This cover closes a small servo's gearbox, carries the upper ends of its axes and mounts it. Datum: x along, y across, z up from the servo's underside, origin at its middle; mm.

1. Case rim: z 16.6, 35.5×15. Two 1.4 dowels, 2.8 high, at (14.1, −5.7) and (−14.1, 5.7). 1.4 screws from below at (±16.4, ±6.15), up to z 20.9. Inside the cover, the case's lips at both ends rise to z 17.4, and its stop wall, 12.9 wide round (−6, 0), to z 19.
2. Ball bearing 6×10×2.5 at (−6, 0), underside z 25.9, 100 N sideways; a 5.9 shaft passes upward.
3. Two bushes, shank 2.8×1.2, from z 25.9 at (3, 0) and (9.75, 0), 70 N; their pins reach z 27.3.
4. Wheels: ⌀12.8 at (−6, 0), z 19.45–22.45; ⌀11.2 at (9.75, 0), z 18–19; ⌀11.1 at (3, 0), z 22.95–25.55; ⌀12.3 at (3, 0), z 16.75–17.55.
5. Panel at z 19.6, opening 36.5×15.5. Screws on 42.4×7.8, grommets for 4.1 holes in 2 mm plate.
6. Arms sweep above z 30.
7. Greased; 50,000 a year.
8. Self-adhesive label 7.7×12.6×0.2 on top, at (7.25, 0), z 28.9.

Bearing, bushes and mounting all need true positions relative to each other, so one moulding holds them. At 50,000 a year a tool pays, and PA6-GF30 is stiff enough for 1 mm walls. One core forms the bearing's seat and both bush seats together, which fixes their spacing.

The bearing seat is 9.98 mm, a 0.02 mm press fit. Its shoulder touches only the outer ring and is relieved 0.1 mm over the inner. A 1 mm ring round the seat is tied to both side walls, and a rib joins it to the bush bosses, to spread the 100 N.

The 12.8 mm wheel nearly fills the width, so the side walls are hollowed to about 0.8 mm beside it. The dowel holes are hexagons 1.38 mm across flats: the dowels crush into the flats and centre without play. Screw pilots are 1.2 mm. The tabs are 2 mm thick, with 4.1 mm holes open to the ends by 2.6 mm slots.

CAD program (FreeCAD, mm):

```python
"""Gear cover."""

import math
import FreeCAD as App
import Part
from FreeCAD import Vector

LENGTH, WIDTH, CORNER = 35.5, 15.0, 0.8  # at the main seam
WALL = 1.0
DRAFT = 0.5
PLAY = 0.05  # added to MARGIN round the output wheel and above the pins
LEAD_IN = 0.2
MARGIN = 0.2  # left between faces that must not meet, for the scatter of two mouldings
SEAM = 16.6
SCREW_X = 16.4
SCREW_Y = 6.15
SCREW_PILOT = 1.2
SCREW_BOSS = 3.7
DOWEL_X, DOWEL_Y, DOWEL_D, DOWEL_H, DOWEL_BOSS, DOWEL_CORE = 14.1, 5.7, 1.4, 2.8, 2.6, 0.9
TAB_Z, TAB_T, OVER_TABS = 19.6, 2.0, 48.5
MOUNT_X, MOUNT_Y, MOUNT_D, MOUNT_SLOT = 21.2, 3.9, 4.1, 2.6
EAVES, RIDGE, RIDGE_X, STEP_X, STEP_Z = 25.4, 28.4, 9.4, 10.3, 27.4
PLATFORM_Z, PLATFORM_FROM, PLATFORM_TO, PLATFORM_W = 28.9, -13.4, 14.3, 13.6
END_BEVEL, SIDE_BEVEL, BLEND, FINE_BLEND, TAB_BLEND = 27, 5, 0.25, 0.12, 0.4
BOSS_D, BOSS_TOP, SHAFT_HOLE = 12.0, 29.3, 6.3
FRAME_X, FRAME_L, FRAME_H, FRAME_RIM = 7.25, 8.7, 0.3, 0.4
STAGES = [(0.3, 7, 40, 0.8), (0.3, 9, 36, 1.0), (0.3, 9, 36, 2.6), (0.4, 14, 31, 3.0)]
WHEEL_SHIFTS = [-0.5, -0.4, -0.5, -0.5]
CENTRES = [m * (pinion + wheel) / 2 for m, pinion, wheel, _ in STAGES]
FACES = [stage[3] for stage in STAGES]
WHEEL_D = [m * (wheel + 2 + 2 * shift) for (m, _, wheel, _), shift in zip(STAGES, WHEEL_SHIFTS)]
OUTPUT_X = -6.0
MIDDLE_X = OUTPUT_X + CENTRES[3]
SECOND_X = MIDDLE_X + CENTRES[1]
GRIP = 0.02
PIN_D, MIDDLE_PIN_L = 1.5, 12.0  # the first and third gears turn on the middle pin
JOURNAL_L = 1.7
BUSH_D = 2.8
BUSH_L = 1.2
BUSH_FLANGE_T = 0.2
BUSH_BOSS = 4.6
DECK_BUSH_Z = 16.5
MIDDLE_PIN_Z = DECK_BUSH_Z - BUSH_L
END_PLAY, GEAR_GAP, TOOTH_EDGE = 0.05, 0.45, 0.1
WHEEL_Z = [DECK_BUSH_Z + BUSH_FLANGE_T + END_PLAY]  # undersides of the four wheels
WHEEL_Z.append(WHEEL_Z[0] + FACES[0] + GEAR_GAP)
THIRD_Z = WHEEL_Z[1] + FACES[1] + GEAR_GAP
GEAR_TOP = THIRD_Z + FACES[3]
WHEEL_Z += [GEAR_TOP + GEAR_GAP + END_PLAY, THIRD_Z]
TRAIN_TOP = WHEEL_Z[2] + FACES[2] + TOOTH_EDGE  # the pinions' ends take the thrust, clear of the third wheel
COVER_BUSH_Z = TRAIN_TOP + END_PLAY + BUSH_FLANGE_T
HAT_T = 1.2
HAT_Z = GEAR_TOP - HAT_T
PINIONS = {
    1: (THIRD_Z - END_PLAY - WHEEL_Z[0], 3.0, FACES[0]),
    2: (TRAIN_TOP - END_PLAY - HAT_Z, 3.0, HAT_T),
    3: (TRAIN_TOP - THIRD_Z, 5.8, FACES[2] + TOOTH_EDGE),
}
UPPER_BEARING, UPPER_Z = (6.0, 10.0, 2.5), COVER_BUSH_Z  # MR106: bore, outside, width
RING_T, RING_RELIEF = 0.5, 0.1  # a shoulder bears on one ring of a bearing and stands back from the other
RIB_T = 0.8
SCREWS = [(sx * SCREW_X, sy * SCREW_Y) for sx in (-1, 1) for sy in (-1, 1)]
DOWELS = [(side * DOWEL_X, -side * DOWEL_Y) for side in (-1, 1)]


def outline(arcs, z):
    """The closed outline at height z through arcs (x, y, radius, from angle, to angle), joined by straight lines."""
    curves = []
    for x, y, r, first, last in arcs:
        angles = [math.radians(a) for a in (first, (first + last) / 2, last)]
        curves.append([Vector(x + r * math.cos(a), y + r * math.sin(a), z) for a in angles])
    edges = []
    for i, (start, middle, end) in enumerate(curves):
        edges.append(Part.Arc(start, middle, end).toShape())
        following = curves[(i + 1) % len(curves)][0]
        if end.distanceToPoint(following) > 1e-6:
            edges.append(Part.LineSegment(end, following).toShape())
    return Part.Wire(edges)


def rounded_rectangle(length, width, r, z, x=0.0):
    """The outline of a rectangle with rounded corners, centred on (x, 0)."""
    a, b = length / 2 - r, width / 2 - r
    return outline([(x + a, b, r, 0, 90), (x - a, b, r, 90, 180), (x - a, -b, r, 180, 270), (x + a, -b, r, 270, 360)], z)


def drafted_block(length, width, r, z, height):
    """A block with rounded corners that narrows upwards by the draft."""
    d = height * math.tan(math.radians(DRAFT))
    return Part.makeLoft([rounded_rectangle(length, width, r, z),
                          rounded_rectangle(length - 2 * d, width - 2 * d, r - d, z + height)], True, True)


def centred_box(length, width, height, x, y, z):
    """A box centred on (x, y) that stands on z."""
    return Part.makeBox(length, width, height, Vector(x - length / 2, y - width / 2, z))


def seat(d, depth, x, y, z, lead_in=LEAD_IN):
    """The room of a round seat that opens at z and runs up, with its lead-in."""
    mouth = Part.makeCone(d / 2 + lead_in, d / 2, lead_in, Vector(x, y, z))
    return mouth.fuse(Part.makeCylinder(d / 2, depth - lead_in, Vector(x, y, z + lead_in)))


def roof(inset):
    """The cover between its side walls, up to the sloping roof; with an inset, the room inside."""
    start = SEAM if inset else TAB_Z
    body = drafted_block(LENGTH - 2 * inset, WIDTH - 2 * inset, CORNER, start, RIDGE - start + 1)
    end, shift = LENGTH / 2, inset / 3
    top = [(end, EAVES), (STEP_X - shift, STEP_Z), (RIDGE_X - shift, RIDGE), (-RIDGE_X + shift, RIDGE), (-end, EAVES)]
    points = [(-end, 0), (end, 0)] + [(x, z - inset) for x, z in top]
    points.append(points[0])
    section = Part.Face(Part.makePolygon([Vector(x, -WIDTH, z) for x, z in points]))
    return body.common(section.extrude(Vector(0, 2 * WIDTH, 0))).removeSplitter()


def platform(inset):
    """The bevelled platform on the roof; with an inset, the room under it."""
    drop, shorter = PLATFORM_Z - EAVES, inset * math.tan(math.radians(45 - END_BEVEL / 2))
    wires = []
    for down in (drop, 0):
        x = (PLATFORM_FROM + PLATFORM_TO) / 2
        a = (PLATFORM_TO - PLATFORM_FROM) / 2 + down * math.tan(math.radians(END_BEVEL)) - shorter
        b = PLATFORM_W / 2 + down * math.tan(math.radians(SIDE_BEVEL)) - inset
        z = PLATFORM_Z - inset - down
        wires.append(Part.makePolygon([Vector(x - a, -b, z), Vector(x + a, -b, z), Vector(x + a, b, z),
                                       Vector(x - a, b, z), Vector(x - a, -b, z)]))
    body = Part.makeLoft(wires, True, True)
    if not inset:
        body = body.makeFillet(BLEND, [e for e in body.Edges if e.CenterOfMass.z > EAVES + 0.1])
    return body


def tabs():
    """The two mounting tabs, with four open holes."""
    plate = drafted_block(OVER_TABS, WIDTH, CORNER, TAB_Z, TAB_T)
    holes = []
    for y in (-MOUNT_Y, MOUNT_Y):
        hole = Part.makeCylinder(MOUNT_D / 2, TAB_T, Vector(MOUNT_X, y, TAB_Z))
        hole = hole.fuse(centred_box(OVER_TABS - 2 * MOUNT_X, MOUNT_SLOT, TAB_T, OVER_TABS / 2, y, TAB_Z))
        holes += [hole, hole.rotated(Vector(0, 0, 0), Vector(0, 0, 1), 180)]
    plate = plate.cut(holes).removeSplitter()
    plate = plate.makeFillet(BLEND, [e for e in plate.Edges
                                     if abs(e.CenterOfMass.x) > OVER_TABS / 2 - 0.1
                                     and abs(e.CenterOfMass.z - TAB_Z - TAB_T / 2) < 0.1
                                     and abs(e.CenterOfMass.y) < WIDTH / 2 - 2 * CORNER])
    return plate.makeFillet(FINE_BLEND, [e for e in plate.Edges if e.CenterOfMass.z > TAB_Z + TAB_T - 0.01])


def tab_roots():
    """The blend between each tab and its end wall, which runs out round the corners."""
    top = TAB_Z + TAB_T
    roots = drafted_block(LENGTH, WIDTH, CORNER, TAB_Z, TAB_T + 2 * TAB_BLEND)
    roots = roots.fuse(centred_box(LENGTH + 3 * TAB_BLEND, WIDTH + 3 * TAB_BLEND, TAB_T, 0, 0, TAB_Z)).removeSplitter()
    roots = roots.makeFillet(TAB_BLEND, [e for e in roots.Edges
                                         if abs(e.CenterOfMass.z - top) < 0.01
                                         and abs(e.CenterOfMass.x) < LENGTH / 2
                                         and abs(e.CenterOfMass.y) < WIDTH / 2])
    return roots.common(centred_box(OVER_TABS, WIDTH - 3 * FINE_BLEND, 3 * TAB_BLEND, 0, 0, top - TAB_BLEND))


def cover_skin():
    """The gear cover's outer shape as one solid."""
    skin = roof(0)
    skin = skin.makeFillet(BLEND, [e for e in skin.Edges if min(v.Z for v in e.Vertexes) > EAVES - 0.1])
    skirt = Part.Face(rounded_rectangle(LENGTH, WIDTH, CORNER, SEAM)).extrude(Vector(0, 0, TAB_Z - SEAM))
    # Boss round the spline, blended at its rim and its foot
    foot = Vector(OUTPUT_X, 0, PLATFORM_Z)
    boss = Part.makeCylinder(BOSS_D / 2, BOSS_TOP - PLATFORM_Z, foot)
    for piece in (skirt, tabs(), tab_roots(), platform(0), boss):
        skin = skin.fuse(piece).removeSplitter()
    skin = skin.makeFillet(BLEND, [e for e in skin.Edges if e.CenterOfMass.z > BOSS_TOP - 0.01])
    skin = skin.makeFillet(FINE_BLEND, [e for e in skin.Edges if e.CenterOfMass.distanceToPoint(foot) < 0.01])
    return skin.fuse(label_frame()).removeSplitter()


def label_frame():
    """The raised frame round the label, with a rounded rim."""
    outside = rounded_rectangle(FRAME_L, PLATFORM_W, BLEND, PLATFORM_Z - BLEND, FRAME_X)
    inside = rounded_rectangle(FRAME_L - 2 * FRAME_RIM, PLATFORM_W - 2 * FRAME_RIM, FRAME_RIM, PLATFORM_Z, FRAME_X)
    frame = Part.Face(outside).extrude(Vector(0, 0, BLEND + FRAME_H))
    frame = frame.cut(Part.Face(inside).extrude(Vector(0, 0, FRAME_H)))
    return frame.makeFillet(FINE_BLEND, [e for e in frame.Edges if e.CenterOfMass.z > PLATFORM_Z + FRAME_H - 0.01])


def inner_plan(z, inset=0.0, draft=0.0):
    """The room inside walls, screw bosses and dowel bosses, less an inset, with rounded corners; draft draws the whole outline in."""
    back = inset + WALL / 2  # from the walls to the centres of the rounded corners
    x, y = LENGTH / 2 - WALL - back, WIDTH / 2 - WALL - back
    r = WALL / 2 - draft
    reach = SCREW_BOSS / 2 + back
    boss_r, dowel_r = SCREW_BOSS / 2 + inset + draft, DOWEL_BOSS / 2 + inset + draft
    end_lean = math.degrees(math.asin((SCREW_X - x) / reach))
    side_lean = math.degrees(math.asin((SCREW_Y - y) / reach))
    end_y = SCREW_Y - reach * math.cos(math.radians(end_lean))
    side_x = SCREW_X - reach * math.cos(math.radians(side_lean))
    # The corner between a dowel boss and the screw boss beside it
    notch_y = DOWEL_Y - DOWEL_BOSS / 2 - back
    notch_lean = math.degrees(math.acos((SCREW_Y - notch_y) / reach))
    notch_x = SCREW_X - reach * math.sin(math.radians(notch_lean))
    half = [
        (x, end_y, r, 0, 90 - end_lean),
        (SCREW_X, SCREW_Y, boss_r, 270 - end_lean, 180 + side_lean),
        (side_x, y, r, side_lean, 90),
        (-DOWEL_X + DOWEL_BOSS / 2 + back, y, r, 90, 180),
        (-DOWEL_X, DOWEL_Y, dowel_r, 0, -90),
        (-notch_x, notch_y, r, 90, 90 + notch_lean),
        (-SCREW_X, SCREW_Y, boss_r, -90 + notch_lean, -90 + end_lean),
        (-x, end_y, r, 90 + end_lean, 180),
    ]
    return outline(half + [(-cx, -cy, radius, a + 180, b + 180) for cx, cy, radius, a, b in half], z)


bearing_r, wheel_room = UPPER_BEARING[1] / 2, WHEEL_D[3] / 2 + MARGIN + PLAY
room = roof(WALL).fuse(platform(WALL)).removeSplitter()
room_draft = (PLATFORM_Z - SEAM) * math.tan(math.radians(DRAFT))
room = room.common(Part.makeLoft([inner_plan(SEAM, -0.02), inner_plan(PLATFORM_Z, -0.02, room_draft)], True, True))
# The side walls are hollowed beside the output wheel
room = room.fuse(Part.makeCone(wheel_room + PLAY, wheel_room, GEAR_TOP + GEAR_GAP - SEAM, Vector(OUTPUT_X, 0, SEAM)))
room = room.removeSplitter()
# Bearing housing, tied to both side walls and to the bosses of the gear pins
housing_h = PLATFORM_Z - UPPER_Z
housing = Part.makeCylinder(bearing_r + WALL, housing_h, Vector(OUTPUT_X, 0, UPPER_Z))
ties = [
    centred_box(UPPER_BEARING[0], WIDTH, housing_h, OUTPUT_X, 0, UPPER_Z),
    centred_box(SECOND_X - OUTPUT_X, RIB_T, housing_h, (OUTPUT_X + SECOND_X) / 2, 0, UPPER_Z),
]
for x in (MIDDLE_X, SECOND_X):
    ties.append(centred_box(RIB_T, WIDTH, housing_h, x, 0, UPPER_Z))
    ties.append(Part.makeCylinder(BUSH_BOSS / 2, housing_h, Vector(x, 0, UPPER_Z)))
room = room.cut(housing.multiFuse(ties).removeSplitter())

cover = cover_skin().cut(room)
holes = [
    seat(UPPER_BEARING[1] - GRIP, UPPER_BEARING[2], OUTPUT_X, 0, UPPER_Z),
    Part.makeCylinder(bearing_r - RING_T, UPPER_BEARING[2] + RING_RELIEF, Vector(OUTPUT_X, 0, UPPER_Z)),
    Part.makeCylinder(SHAFT_HOLE / 2, BOSS_TOP - UPPER_Z, Vector(OUTPUT_X, 0, UPPER_Z)),
]
for x, pin_top in ((MIDDLE_X, MIDDLE_PIN_Z + MIDDLE_PIN_L), (SECOND_X, HAT_Z + PINIONS[2][0] + JOURNAL_L)):
    holes.append(seat(BUSH_D, BUSH_L + MARGIN, x, 0, COVER_BUSH_Z))
    holes.append(Part.makeCylinder((PIN_D + MARGIN) / 2, pin_top + MARGIN + PLAY - COVER_BUSH_Z, Vector(x, 0, COVER_BUSH_Z)))
for x, y in SCREWS:
    holes.append(seat(SCREW_PILOT, EAVES - WALL - SEAM, x, y, SEAM))
for x, y in DOWELS:
    holes.append(Part.makeCone(DOWEL_D / 2 + LEAD_IN, DOWEL_D / 2 - LEAD_IN, 2 * LEAD_IN, Vector(x, y, SEAM)))
    holes.append(Part.makeCylinder(DOWEL_CORE / 2, EAVES - WALL - SEAM, Vector(x, y, SEAM)))
    hexagon_r = (DOWEL_D - GRIP) / 2 / math.cos(math.radians(30))
    hexagon = [Vector(x + hexagon_r * math.cos(math.radians(60 * i)), y + hexagon_r * math.sin(math.radians(60 * i)), SEAM)
               for i in range(6)]
    holes.append(Part.Face(Part.makePolygon(hexagon + hexagon[:1])).extrude(Vector(0, 0, DOWEL_H + MARGIN)))
for hole in holes:
    cover = cover.cut(hole)

result = cover.removeSplitter()
Part.show(result)
```
